Two sensor cables, 3.5 mm thick, leave a metal cover on a robot's tool changer through a gate 12 mm wide and 15 mm high, and need something that closes the gate and keeps them off its edges. The gate is open at the bottom, where the cover is screwed onto a flat; across it runs a slot 3 mm wide and 19 mm long with round ends, of the same height. The cables pass side by side, 6.5 mm apart and 11.3 mm above the flat, and have free ends when fitted. Oil and +5 to +60 °C must do no harm; 300 a year.

A flat piece of 3 mm NBR sheet fits the slot as it is, and laser cutting needs no mould for 300 pieces.

It is 16 mm wide, so it reaches 2 mm behind the gate's edge on each side and can't be pulled out along the cables. It is 17 mm high for a 15 mm slot. Screwing the cover down squeezes it by 12 %, which closes the rubber round the cables. The two holes are therefore cut at the cables' own 3.5 mm, and the free ends thread through easily beforehand. Whole holes, with no slits, leave no path for dirt.

CAD program (build123d, mm):

```python
"""Lead grommet, drawn lying down and unsqueezed: y is the height above the flat, and the rubber reaches 1 mm past the gate's height at each end."""

from build123d import *

FLAT = 70
NOTCH_FLOOR = 51.5
GATE_H = 15
LEAD_D = 3.5
LEAD_PITCH = 6.5
GROMMET_W = 16
GROMMET_H = 17
GROMMET_T = 3
SENSOR_L = 12
HOLDER_FLOOR = 0.8
PLUG_L = 5
SOCKET_ARM_Z = 12
SOCKET_Z = HOLDER_FLOOR + SENSOR_L + PLUG_L
LEAD_Z = NOTCH_FLOOR + SOCKET_Z + SOCKET_ARM_Z - FLAT

with BuildPart() as grommet:
    with BuildSketch():
        with Locations((0, GATE_H / 2)):
            Rectangle(GROMMET_W, GROMMET_H)
        with Locations((0, LEAD_Z)), GridLocations(LEAD_PITCH, 0, 2, 1):
            Circle(LEAD_D / 2, mode=Mode.SUBTRACT)
    extrude(amount=GROMMET_T)

result = grommet.part
```
